This is the shin of a pneumatic prosthetic knee: it grips the shin tube, houses the air cylinder and carries two links. Measure x rearward and y sideways from the tube axis, z up from the tube liner's underside. On that axis sit the 34 mm liner (z 2 to 29.5), a plug (M33 x 1, z 32 to 39), a cylinder sleeve 30.04 mm outside (z 46.5 to 93) and a rod gland (M22 x 1, from z 98). The front link, 39.2 mm between cheeks, turns in 14 mm bearing cups at x -15.5, z 127.5 and pushes down with 12.3 kN at worst; when the wearer kneels, it pulls up and rearward with 5.5 kN. The rear link, 21.8 mm over its washers, pulls up with 8 kN on an 8 mm pin at x 16.5, z 125.5. Air at 15 bar passes from the sleeve's foot to two M5 valve carriers (x 15.5, y ±7.6) and two M3 needles entering from behind (y ±6.5, z 95). We need 500 a year, for rain and sweat.

I mill the body from 7075-T6 and hard anodise it against sweat. The bores on the tube axis only narrow on the way up, from 34 mm at the socket to 15 mm at the rod's well, so all of them can be cut from the foot and stay in line.

Round the sleeve I bore a 30.8 mm gallery. The 0.38 mm gap leads air up to the valve passages without a hose. Recessed panels leave 1.8 mm of wall there, and 1.5 MPa × 15.4 / 1.8 is only 13 MPa.

At the top, a 22 mm pocket between 8 mm lugs takes the rear link. It leaves just 0.9 mm behind the front bearing cups, but at its worst the front link pushes down, where the metal is solid. On the cups' seats 12.3 kN over 2 × 10 × 14 mm is 44 MPa. In kneeling it pulls up and rearward, but 7 mm of each cup has a lug behind it, and 5.5 kN over 2 × 7 × 14 mm is 28 MPa. A 1.6 mm slit lets the foot close on the liner, and a 2.5 mm hole drains the well.

CAD program (FreeCAD, mm):

```python
"""Shin body."""

import math
import FreeCAD as App
import Part
from FreeCAD import Vector

B = (-15.5, 127.5)
C = (16.5, 125.5)
WIDTH, FORK = 38, 22  # over and between the lugs
PIN = 8
UNDERSIZE = 0.02
EDGE, SMALL_EDGE, BLEND = 0.5, 0.3, 1  # edge breaks and lead-ins; the rounded side edges
BEARING_D = 14
BEARING_SEAT = BEARING_D - UNDERSIZE  # R6, as in light metal
BAND_D, BAND_Z, BAND_EDGE, BAND_COVE, BARREL_D, BARREL_TOP, STEP = 41, (2, 16), 1.5, 3.2, 40, 34.5, (1.5, 2.5)
SHIN_FRONT, SHIN_BACK, BOSS_R, LUG_R = -21.5, 19, 11, 10
SHIN_OUTLINE = [(SHIN_FRONT, 37.5, 0), (-16, 36, 0), (SHIN_BACK, BARREL_TOP - 1, 0), (SHIN_BACK + 200, 49, -200), (42.2, 73, -22), (17.2, 92, 9),
                (37, 108, -16), (*C, LUG_R), (*B, BOSS_R), (SHIN_FRONT - 30, 106, -30)]
SHIN_HALF = 19.4  # half width of the swept body, on which the side flats are cut
SHIN_ROWS = [  # z, scoop x, rib tip x, rib centre y, rib radius, rear corner's centre x and radius
    (32, -19.2, -21.8, 11.3, 3, 0.6, 19), (44, -19.6, -21.8, 10.9, 4.1, 0.7, 19), (60, -20.1, -21.8, 10.3, 5.9, 1.8, 18.5),
    (72, -20.5, -21.8, 9.8, 7.3, 3.6, 17.5), (80, -20.8, -21.8, 9.5, 8.2, 6.6, 16), (84, -20.9, -21.8, 9.3, 8.7, 8.9, 15.2),
    (88, -21.1, -21.8, 9.1, 9.2, 11.4, 15), (92, -21.2, -21.8, 8.9, 9.7, 12.4, 15), (96, -21.3, -21.8, 8.7, 10.2, 11.4, 15),
    (100, -21.4, -21.8, 8.6, 10.6, 9.1, 15), (104, -21.7, -21.8, 8.6, 10.8, 7.8, 15), (108, -21.9, -21.9, 8.9, 10.5, 8.9, 14),
    (112, -22.5, -22.5, 10.4, 9, 12.1, 12), (116, -23.7, -23.7, 13.4, 6, 17, 9), (120, -25.6, -25.6, 16.4, 3, 22.5, 6.5),
    (124, -27.6, -27.6, 17.4, 2, 26, 5), (128, -28.5, -28.5, 17.4, 2, 27, 5), (140, -28.5, -28.5, 17.4, 2, 27, 5)]
ROW_STEP = 4
PANEL = [(-6.7, 48.5, 1.8), (61.2, 57, -60), (9.2, 92, 2.5), (20, 106, -14.3), (11.2, 120.6, 2), (-5, 121.3, 2), (-8.4, 116.5, 2), (-28, 105, -20)]
PANEL_DEPTH, PANEL_FILLET = 1.8, 1.5
CLAMP_SCREW = 6
CLAMP_X = 25.5
CLAMP_END = 32
CLAMP_END_HALF = 6
CLAMP_END_R = 6.5
CLAMP_Z = sum(BAND_Z) / 2
CLAMP_SEAT_Y, CLAMP_SEAT_D, CLAMP_CLEAR = 5.5, 10.5, 6.6
SLIT, SAW_D, SAW_AT = 1.6, 50, (39, 11)
SOCKET_D, SOCKET_TOP = 34, 32
PLUG_THREAD, PLUG_THREAD_TOP, PLUG_CORE_TOP, FINE = 33, 39, 40.5, 1  # M33 x 1
GALLERY_D, GALLERY_TOP, LEAD_IN = 30.8, 86.5, 30  # takes the plug's seal, and above it leads the air round the sleeve up to the valves
SLEEVE_SEAT, SLEEVE_Z = 30, (46.5, 93)  # the sleeve is pressed up to a shoulder
BORE, ROOF = 28, 98  # air cylinder: the sleeve, honed and hard anodised, and the upper chamber over it
GLAND_THREAD, GLAND_THREAD_TOP, GLAND_CORE_TOP, WELL_D = 22, 105.7, 107.2, 15  # M22 x 1
DRAIN_D, DRAIN_Z = 2.5, 105.4  # lets water out of the well, on the far side
POCKET_FRONT, POCKET_FLOOR, POCKET_R = -7.6, 117.5, 3.5
POCKET_BEVEL_Z = 136.5  # above it the pocket's front wall and corners are bevelled, clear of the rear link in mid swing
POCKET_BACK, POCKET_BACK_Z = 22.5, 110  # a flat takes the sharp rear edge off the pocket's floor
LOCK_SCREW = 4
LOCK_Y = 15
VALVE_Y, VALVE_Z = 6.5, 95
PASSAGE_AT, PASSAGE_LEAN = (15.5, 7.6), 5  # from the pocket's floor each passage leans outward, past the side of its needle
PASSAGE_THREAD, PASSAGE_PITCH, PASSAGE_THREAD_L = 5, 0.5, 11  # for the valve carrier
PASSAGE_BORE_L, PASSAGE_MOUTH, PASSAGE_MOUTH_L = 4.2, 6, 0.4  # over the thread lie a bore like a needle's, for the carrier's seal, and its lead-in
PASSAGE_SEAT_L, PASSAGE_D, PASSAGE_L = 25.5, 4, 33  # depth of the step that the carrier seals on; bore and depth below it
PORT_W, PORT_D, PORT_R = 2, 25, 5  # scallops that open the passages into the top of the gallery
ORIFICE, SEAT_X = 1.2, 14.5
NEEDLE_THREAD, NEEDLE_PITCH, NEEDLE_THREAD_X, NEEDLE_BORE = 3, 0.35, 16.3, 5.6
NEEDLE_MOUTH, NEEDLE_MOUTH_X = 6.4, 24  # wider than the seal, which enters over a lead-in
NEEDLE_TIP = 0.9
NEEDLE_TAPER = 8
NEEDLE_HEAD = NEEDLE_BORE - 0.1
NEEDLE_HEAD_AT = 6.9
NEEDLE_TURNS = 3
NEEDLE_WAIST = (4.5, 9.3, 12.2)
NEEDLE_PIN = 1.5
NEEDLE_PIN_DROP = 3.1
NEEDLE_SHUT_X = SEAT_X - (ORIFICE - NEEDLE_TIP) / 2 / math.tan(math.radians(NEEDLE_TAPER))
NEEDLE_RESERVE = NEEDLE_PITCH  # the taper shuts first; the head lands a turn later, before a key can drive it through the seat
NEEDLE_BORE_X = NEEDLE_SHUT_X + NEEDLE_HEAD_AT - NEEDLE_RESERVE
NEEDLE_PIN_AT = (NEEDLE_SHUT_X + NEEDLE_WAIST[1] + NEEDLE_TURNS * NEEDLE_PITCH + math.sqrt((NEEDLE_PIN / 2) ** 2 - (NEEDLE_PIN_DROP - NEEDLE_HEAD / 2) ** 2),
                 VALVE_Z - NEEDLE_PIN_DROP)
NEAR, FAR = Vector(0, -1, 0), Vector(0, 1, 0)
ACROSS = (Vector(0, 0, 0), Vector(1, 0, 0), 90)  # turns a piece's z to -y, the near side
ROUND = (Vector(0, 0, 0), Vector(0, 0, 1), 360)  # a full turn about z
DIAGONAL = math.sqrt(0.5)


def belt(circles):
    """A face on XY, outlined anticlockwise by circles (x, y, radius) and the tangents between them."""
    pairs = list(zip(circles, circles[1:] + circles[:1]))
    ways = [math.atan2(b[1] - a[1], b[0] - a[0]) - math.asin((b[2] - a[2]) / math.dist(a[:2], b[:2])) for a, b in pairs]
    touch = lambda c, way: Vector(c[0] + c[2] * math.sin(way), c[1] - c[2] * math.cos(way), 0)
    edges = []
    for k, (a, b) in enumerate(pairs):
        if a[2]:
            side = math.copysign(1, a[2])
            sweep = side * (side * (ways[k] - ways[k - 1]) % math.tau)
            edges.append(Part.Arc(*(touch(a, ways[k] - sweep * f) for f in (1, 0.5, 0))).toShape())
        edges.append(Part.LineSegment(touch(a, ways[k]), touch(b, ways[k])).toShape())
    return Part.Face(Part.Wire(edges))


def plate(circles, half):
    """A belt stood up on XZ, and as thick as half to either side."""
    return belt(circles).translated(Vector(0, 0, -half)).extrude(Vector(0, 0, 2 * half)).rotated(*ACROSS)


def half_section(points):
    """The face on XZ inside points (radius, z), to be revolved about z."""
    return Part.Face(Part.makePolygon([Vector(r, 0, z) for r, z in points + points[:1]]))


def point_of(d, angle=118):
    """Height of a drill's point."""
    return d / 2 / math.tan(math.radians(angle / 2))


def drilled(d, depth, angle=118):
    """What a drill takes out, from z = 0 down."""
    return half_section([(0, 0), (0, -depth - point_of(d, angle)), (d / 2, -depth), (d / 2, 0)]).revolve(*ROUND)


def lead_ins(d, half, size=SMALL_EDGE):
    """Chamfers for both mouths of a bore along z that ends at +-half."""
    cone = Part.makeCone(d / 2, d / 2 + size, size, Vector(0, 0, half - size))
    return Part.makeCompound([cone, cone.mirror(Vector(0, 0, 0), Vector(0, 0, 1))])


def side_edges(part):
    """The outlines of the two outermost flat faces across y."""
    return [e for e in part.Edges if abs(e.CenterOfMass.y) > WIDTH / 2 - 0.1]


def shin_row(z):
    """The sizes of SHIN_ROWS at height z, on smooth curves that never overshoot them."""
    k = max(i for i, row in enumerate(SHIN_ROWS[:-1]) if row[0] <= z)
    rate = lambda i, n: (SHIN_ROWS[i + 1][n] - SHIN_ROWS[i][n]) / (SHIN_ROWS[i + 1][0] - SHIN_ROWS[i][0])

    def slope(i, n):
        p, q = rate(max(i - 1, 0), n), rate(min(i, len(SHIN_ROWS) - 2), n)
        return 2 * p * q / (p + q) if p * q > 0 else 0
    a, b = SHIN_ROWS[k:k + 2]
    h = b[0] - a[0]
    t = (z - a[0]) / h
    return [(1 + 2 * t) * (1 - t) ** 2 * a[n] + t * (1 - t) ** 2 * h * slope(k, n) + t * t * (3 - 2 * t) * b[n] + t * t * (t - 1) * h * slope(k + 1, n) for n in range(1, 7)]


def bezier(*points):
    """The edge of a Bezier curve with these poles."""
    curve = Part.BezierCurve()
    curve.setPoles(list(points))
    return curve.toShape()


def arc(*points):
    """The edge of an arc through three points."""
    return Part.Arc(*points).toShape()


def shin_section(z):
    """Across the shin: a scoop between two ribs in front, flanks that swell to the cylinder, round corners behind."""
    scoop, tip, rib_y, rib_r, rear_x, rear_r = shin_row(z)
    flank_x, flank_y = tip + rib_r, rib_y + rib_r
    back_x, back_y = rear_x + rear_r, SHIN_HALF - rear_r
    half = [(bezier, [(scoop, 0), (scoop, rib_y * 0.5), (tip, rib_y * 0.7), (tip, rib_y)]),
            (arc, [(tip, rib_y), (flank_x - rib_r * DIAGONAL, rib_y + rib_r * DIAGONAL), (flank_x, flank_y)]),
            (bezier, [(flank_x, flank_y), (flank_x * 0.55, flank_y), (flank_x * 0.5, SHIN_HALF), (rear_x, SHIN_HALF)]),
            (arc, [(rear_x, SHIN_HALF), (rear_x + rear_r * DIAGONAL, back_y + rear_r * DIAGONAL), (back_x, back_y)])]
    edges = [draw(*(Vector(x, y, z) for x, y in points)) for draw, points in half]
    edges.append(Part.LineSegment(Vector(back_x, back_y, z), Vector(back_x, -back_y, z)).toShape())
    edges += [draw(*(Vector(x, -y, z) for x, y in reversed(points))) for draw, points in reversed(half)]
    return Part.Wire(edges)


CLAMP_PLAN = [(0, 0, BAND_D / 2), (CLAMP_END, -CLAMP_END_HALF, 0), (CLAMP_END, CLAMP_END_HALF, 0)]
CLAMP_SIDE = [(-BAND_D, BAND_Z[0], 0), (CLAMP_END - CLAMP_END_R - 0.1, BAND_Z[0] + CLAMP_END_R, CLAMP_END_R),
              (CLAMP_END - CLAMP_END_R - 0.1, BAND_Z[1] - CLAMP_END_R, CLAMP_END_R), (-BAND_D, BAND_Z[1], 0)]


def shin_skin():
    """The outside of the shin body."""
    r, cove = BARREL_D / 2, BAND_COVE * (1 - DIAGONAL)
    foot, neck = Vector(r + BAND_COVE, 0, BAND_Z[1]), Vector(r, 0, BAND_Z[1] + BAND_COVE)
    profile = Part.Wire([
        arc(foot, Vector(r + cove, 0, BAND_Z[1] + cove), neck),
        Part.makePolygon([neck, Vector(r, 0, BARREL_TOP), Vector(r - STEP[0], 0, BARREL_TOP + STEP[1]), Vector(0, 0, BARREL_TOP + STEP[1]),
                          Vector(0, 0, BAND_Z[1] - 1), Vector(r + BAND_COVE + EDGE, 0, BAND_Z[1] - 1), Vector(r + BAND_COVE + EDGE, 0, BAND_Z[1]), foot])])
    barrel = Part.Face(profile).revolve(*ROUND)
    barrel = barrel.fuse(plate(CLAMP_SIDE, BAND_D)).removeSplitter()

    band = belt(CLAMP_PLAN).translated(Vector(0, 0, BAND_Z[0])).extrude(Vector(0, 0, BARREL_TOP + STEP[1]))
    band = band.makeChamfer(BAND_EDGE, [e for e in band.Edges if e.CenterOfMass.z < BAND_Z[0] + 0.1])
    band = band.common(barrel)

    skin = plate(SHIN_OUTLINE, WIDTH / 2)
    skin = skin.makeFillet(BLEND, [e for e in side_edges(skin) if e.CenterOfMass.z > SHIN_OUTLINE[0][1]])
    sections = [shin_section(z) for z in range(SHIN_ROWS[0][0], SHIN_ROWS[-1][0] + 1, ROW_STEP)]
    skin = skin.common(Part.makeLoft(sections, True, False, False, 8))
    return skin.fuse(band).removeSplitter()


SIDES = (-1, 1)  # near, far
PASSAGES = [App.Placement(Vector(PASSAGE_AT[0], s * PASSAGE_AT[1], POCKET_FLOOR), App.Rotation(Vector(1, 0, 0), s * PASSAGE_LEAN))
            for s in SIDES]  # z is a passage's axis, from its mouth up
PASSAGE = [(PASSAGE_THREAD - PASSAGE_PITCH, PASSAGE_SEAT_L), (PASSAGE_D, PASSAGE_L)]  # (diameter, depth)
PORTS = [Vector(p.x, p.y, 0) * (PORT_R / math.hypot(p.x, p.y)) for p in (frame.multVec(Vector(0, 0, -PASSAGE_L)) for frame in PASSAGES)]
NEEDLE_CORE = NEEDLE_THREAD - NEEDLE_PITCH


def passage_hole():
    """The stepped hole for a valve carrier, from z = 0 down: mouth, seal bore, thread, core hole and the way to the port."""
    hole = half_section([(0, -PASSAGE_THREAD_L), (PASSAGE_THREAD / 2, -PASSAGE_THREAD_L), (PASSAGE_THREAD / 2, -PASSAGE_BORE_L), (NEEDLE_BORE / 2, -PASSAGE_BORE_L),
                         (NEEDLE_BORE / 2, -PASSAGE_MOUTH_L - point_of(PASSAGE_MOUTH - NEEDLE_BORE, 2 * LEAD_IN)), (PASSAGE_MOUTH / 2, -PASSAGE_MOUTH_L),
                         (PASSAGE_MOUTH / 2, EDGE), (0, EDGE)]).revolve(*ROUND)
    for d, depth in PASSAGE:
        hole = hole.fuse(drilled(d, depth))
    return hole.removeSplitter()


def needle_seat():
    """The stepped hole for a needle, along z from the cylinder's axis: orifice, seat, thread, seal bore and mouth."""
    lead_in = (NEEDLE_MOUTH - NEEDLE_BORE) / 2 / math.tan(math.radians(LEAD_IN))
    return half_section([(0, BORE / 3), (ORIFICE / 2, BORE / 3), (ORIFICE / 2, SEAT_X), (NEEDLE_CORE / 2, SEAT_X + point_of(NEEDLE_CORE - ORIFICE)),
                         (NEEDLE_CORE / 2, NEEDLE_THREAD_X), (NEEDLE_THREAD / 2, NEEDLE_THREAD_X), (NEEDLE_THREAD / 2, NEEDLE_BORE_X),
                         (NEEDLE_BORE / 2, NEEDLE_BORE_X), (NEEDLE_BORE / 2, NEEDLE_MOUTH_X - lead_in), (NEEDLE_MOUTH / 2, NEEDLE_MOUTH_X),
                         (NEEDLE_MOUTH / 2, CLAMP_END), (0, CLAMP_END)]).revolve(*ROUND)


panel = belt(PANEL).rotated(*ACROSS).translated(Vector(0, PANEL_DEPTH - WIDTH / 2, 0)).extrude(NEAR * (2 * PANEL_DEPTH))
panel = panel.makeFillet(PANEL_FILLET, [e for e in panel.Edges if e.CenterOfMass.y > PANEL_DEPTH - WIDTH / 2 - 0.1])
cuts = [panel, panel.mirror(Vector(0, 0, 0), FAR)]

# tube socket, plug thread, gallery, the sleeve's seat, upper chamber, gland thread and the well for the rod
plug_core, gland_core, ramp = (PLUG_THREAD - FINE) / 2, (GLAND_THREAD - FINE) / 2, 1 / math.tan(math.radians(LEAD_IN))
cuts.append(half_section([
    (0, BAND_Z[0]), (SOCKET_D / 2 + EDGE, BAND_Z[0]), (SOCKET_D / 2, BAND_Z[0] + EDGE), (SOCKET_D / 2, SOCKET_TOP),
    (PLUG_THREAD / 2, SOCKET_TOP), (PLUG_THREAD / 2, PLUG_THREAD_TOP), (plug_core, PLUG_THREAD_TOP), (plug_core, PLUG_CORE_TOP),
    (GALLERY_D / 2, PLUG_CORE_TOP + (plug_core - GALLERY_D / 2) * ramp), (GALLERY_D / 2, GALLERY_TOP),
    (SLEEVE_SEAT / 2, GALLERY_TOP + (GALLERY_D - SLEEVE_SEAT) / 2 * ramp), (SLEEVE_SEAT / 2, SLEEVE_Z[1]), (BORE / 2, SLEEVE_Z[1]), (BORE / 2, ROOF),
    (GLAND_THREAD / 2, ROOF), (GLAND_THREAD / 2, GLAND_THREAD_TOP), (gland_core, GLAND_THREAD_TOP), (gland_core, GLAND_CORE_TOP),
    (WELL_D / 2, GLAND_CORE_TOP), (WELL_D / 2, POCKET_FLOOR), (0, POCKET_FLOOR)]).revolve(*ROUND))

# pocket between the lugs
pocket = Part.makeBox(2 * WIDTH, FORK, WIDTH, Vector(POCKET_FRONT, -FORK / 2, POCKET_FLOOR))
cuts.append(pocket.makeFillet(POCKET_R, [e for e in pocket.Edges if e.BoundBox.ZLength > 1]))
bevel = [belt([(POCKET_FRONT + POCKET_R, s * (FORK / 2 - POCKET_R), POCKET_R - EDGE + h) for s in SIDES])
         .translated(Vector(0, 0, POCKET_BEVEL_Z - EDGE + h)).OuterWire for h in (0, POCKET_R)]
cuts.append(Part.makeLoft(bevel, True, True))
back = Part.makeBox(LUG_R, FORK, POCKET_FLOOR - POCKET_BACK_Z + POCKET_R, Vector(POCKET_BACK, -FORK / 2, POCKET_BACK_Z))
cuts.append(back.makeFillet(POCKET_R, [e for e in back.Edges if e.BoundBox.XLength > 1]))
cuts.append(Part.makeCylinder(DRAIN_D / 2, WIDTH, Vector(0, 0, DRAIN_Z), FAR))

# pivots
for (x, z), d in ((B, BEARING_SEAT), (C, PIN)):
    cuts.append(Part.makeCylinder(d / 2, WIDTH, Vector(x, -WIDTH / 2, z), FAR))
    cuts.append(lead_ins(d, WIDTH / 2).rotated(*ACROSS).translated(Vector(x, 0, z)))
for s in SIDES:
    cuts.append(Part.makeCylinder(LOCK_SCREW / 2, WIDTH, Vector(C[0], s * LOCK_Y, C[1])))
    cuts.append(Part.makeCone(LOCK_SCREW / 2, LOCK_SCREW / 2 + 3 * EDGE, 3 * EDGE, Vector(C[0], s * LOCK_Y, C[1] + LUG_R - EDGE)))

# air passages and needle seats
for frame in PASSAGES:
    cuts.append(passage_hole().transformed(frame.toMatrix()))
for p in PORTS:
    cuts.append(Part.makeCylinder(PORT_D / 2, PORT_W, Vector(p.x, p.y, GALLERY_TOP - PORT_W)))
for s in SIDES:
    cuts.append(needle_seat().rotated(Vector(0, 0, 0), Vector(0, 1, 0), 90).translated(Vector(0, s * VALVE_Y, VALVE_Z)))
cuts.append(Part.makeCylinder(NEEDLE_PIN / 2, WIDTH, Vector(NEEDLE_PIN_AT[0], -WIDTH / 2, NEEDLE_PIN_AT[1]), FAR))

# clamp: screw from the far side, and the slit
cuts.append(Part.makeCylinder(CLAMP_SCREW / 2, BAND_D / 2, Vector(CLAMP_X, 0, CLAMP_Z), NEAR))
cuts.append(Part.makeCylinder(CLAMP_CLEAR / 2, BAND_D / 2, Vector(CLAMP_X, 0, CLAMP_Z), FAR))
cuts.append(Part.makeCylinder(CLAMP_SEAT_D / 2, BAND_D / 2, Vector(CLAMP_X, CLAMP_SEAT_Y, CLAMP_Z), FAR))
cuts.append(plate([(SAW_AT[0], SAW_AT[1] - SAW_D, SAW_D / 2), (*SAW_AT, SAW_D / 2)], SLIT / 2))

shin = shin_skin()
for piece in cuts:
    shin = shin.cut(piece)

result = shin.removeSplitter()
Part.show(result)
```
